Joins a leg to the underside of a quadcopter's deck, at the front right and, turned by 180 degrees, at the rear left: 50 a year. Datum for the front one: the deck's underside, beneath the arm's clamp; x forward, y left, mm.

1. Leg: carbon tube, 8 outside. Its axis meets the deck at (6.5, 5.5) and runs down, 31 degrees from vertical, heading 12 degrees right of forward. The foot is 161 along it.
2. Clamp screws, M2.5, come down at (7.4, 7.4) and (-7.4, -7.4) and reach 4 below the deck. Pegs of 2 mm at (3.5, 3.5) and (-3.5, -3.5) reach 1 below.
3. A 2.2 tapping screw at (-12, -2.8) must hold the leg before the clamp is fitted.
4. The arm, a 16 mm tube with its axis 10.5 up, runs forward and right at 45 degrees. The deck ends 4 out along it.
5. The belly's wall stands 11 inward.
6. Landing: 60 N up at the foot.

The foot lies 70 mm out along the arm, so a landing brings 60 x 70 = 4.2 N m to the clamp. I don't want the deck's edge to take that. A heel reaches past it and bears on the underside of the arm 14 to 20 mm out, shaped to the tube. At 17 mm it presses with about 250 N, and the clamp screws hold the rest: a pull of 190 N between them, and 60 x 54 = 3.2 N m about the arm, because the foot also lies 54 mm to its side. The screws are 21 mm apart, so the one at (-7.4, -7.4) takes 190 / 2 + 3200 / 21, about 250 N. Round its insert, 3.5 mm across and 4 mm long, that is 6 MPa in shear, which PA12 stands.

The leg is bonded 20 mm deep in an 8.4 mm bore. The socket tapers to 11.5 mm at its mouth and thickens toward the deck. At the bottom of the bore it is 14 mm across, and 4.7 N m there gives about 19 MPa, which PA12 stands.

The flange is 7 mm deep, enough for threaded inserts under the clamp screws. A small boss takes the tapping screw, and two shallow holes take the pegs. The skewed bore, heel and flange in one piece call for sintering, with the flange down.

The model, in CadQuery:

```python
"""Right leg socket."""

import math
import cadquery as cq

LEAD_IN = 0.3
INSERT_LEN = {2: 3, 2.5: 4, 3: 4}
BOSS_D = {2: 6, 2.5: 7, 3: 8}
PILOT_HOLE = 1.8
ARM_ANGLES = (-45, -135, 135, 45)
ARM_Z = 153
TUBE_D = 16
CLAMP_T, CLAMP_PITCH = 6, 21
CLAMP_H = 9.5
PEG_H = 2
PEG_PITCH = 10
PEG_HOLE = 2.3
OUTER_R = 82
DECK_T = 1
DECK_Z = ARM_Z - CLAMP_H - DECK_T
TAB_R = 86
LEG_D = 8
LEG_ROOT, LEG_LEAN, LEG_SPLAY = (64.5, 52.5), 31, 12
SOCKET_ROOT, SOCKET_D, SOCKET_LEN, SOCKET_FLANGE = 16, 11.5, 28, (7, 7)
LEG_SEAT, GLUE_PLAY = 8, 0.4
HEEL_FROM, HEEL_TO, HEEL_TIP, HEEL_ROOT, HEEL_ACROSS = 14, 20, 1, 9, (-10, 5)  # along and across the arm, from the outer clamp
LEG_SCREW = (-6.5, 10.5)  # holds the socket on the deck by itself; along and across the arm


def polar(r, angle):
    return r * math.cos(math.radians(angle)), r * math.sin(math.radians(angle))


CLAMP_HOLES, PEGS = ([(0, pitch / 2), (0, -pitch / 2)] for pitch in (CLAMP_PITCH, PEG_PITCH))
SOCKET_AT = cq.Vector(*polar(OUTER_R, 45), DECK_Z)
LEG_WAY = cq.Vector(*polar(math.sin(math.radians(LEG_LEAN)), LEG_SPLAY), -math.cos(math.radians(LEG_LEAN)))


def insert_holes(body, d, places, depth=None):
    """Holes for heat-set inserts, each down from its place, with a lead-in."""
    depth = depth or INSERT_LEN[d] + 1.8
    return body.pushPoints(places).cskHole(d + 1, d + 1 + 2 * LEAD_IN, 90, depth)


def make_left_socket():
    """Front left and rear right; its origin lies under the outer clamp, whose pegs locate it. A heel leads the landing's moment into the arm tube."""
    root = cq.Vector(*LEG_ROOT, DECK_Z) - SOCKET_AT
    tip = cq.Plane(origin=root + LEG_WAY * SOCKET_LEN, normal=LEG_WAY)
    arm = cq.Plane(origin=(0, 0, 0), xDir=cq.Vector(*polar(1, ARM_ANGLES[3]), 0), normal=(0, 0, 1))
    tube_z = ARM_Z - DECK_Z

    cone = cq.Solid.makeCone(
        SOCKET_ROOT / 2, SOCKET_D / 2, SOCKET_LEN + SOCKET_D / 2, root - LEG_WAY * (SOCKET_D / 2), LEG_WAY
    )
    above = cq.Workplane("XY").box(100, 100, 50, centered=(True, True, False))
    body = cq.Workplane(obj=cone).cut(above)

    flange = (
        cq.Workplane(arm)
        .slot2D(CLAMP_PITCH + SOCKET_FLANGE[0], SOCKET_FLANGE[0], 90)
        .extrude(-SOCKET_FLANGE[1])
        .pushPoints([(LEG_SCREW[0] / 2, LEG_SCREW[1])])
        .slot2D(abs(LEG_SCREW[0]) + BOSS_D[2] - 0.5, BOSS_D[2] - 0.5)
        .extrude(-SOCKET_FLANGE[1])
    )

    edge, top = TAB_R - OUTER_R + 1, tube_z - TUBE_D / 2 + 1
    heel = (
        cq.Workplane(cq.Plane(origin=arm.yDir * HEEL_ACROSS[1], xDir=arm.xDir, normal=arm.yDir * -1))
        .polyline([
            (-CLAMP_T / 2, -HEEL_ROOT),
            (edge, -HEEL_ROOT),
            (HEEL_TO, -HEEL_TIP),
            (HEEL_TO, top),
            (HEEL_FROM, top),
            (edge, 0),
            (-CLAMP_T / 2, 0),
        ])
        .close()
        .extrude(HEEL_ACROSS[1] - HEEL_ACROSS[0])
    )
    tube = (
        cq.Workplane(cq.Plane(origin=(0, 0, tube_z), xDir=arm.yDir, normal=arm.xDir))
        .circle(TUBE_D / 2)
        .extrude(2 * HEEL_TO)
    )
    body = body.union(flange).union(heel).cut(tube)

    body = insert_holes(body.copyWorkplane(cq.Workplane(arm)), 2.5, CLAMP_HOLES)
    bore = LEG_D + GLUE_PLAY
    return (
        body.pushPoints(PEGS)
        .hole(PEG_HOLE, PEG_H - DECK_T + 0.5)
        .pushPoints([LEG_SCREW])
        .cskHole(PILOT_HOLE, PILOT_HOLE + 2 * LEAD_IN, 90, SOCKET_FLANGE[1])
        .copyWorkplane(cq.Workplane(tip))
        .pushPoints([(0, 0)])
        .cskHole(bore, bore + 4 * LEAD_IN, 90, SOCKET_LEN - LEG_SEAT)
    )


result = make_left_socket().mirror("XZ")
```
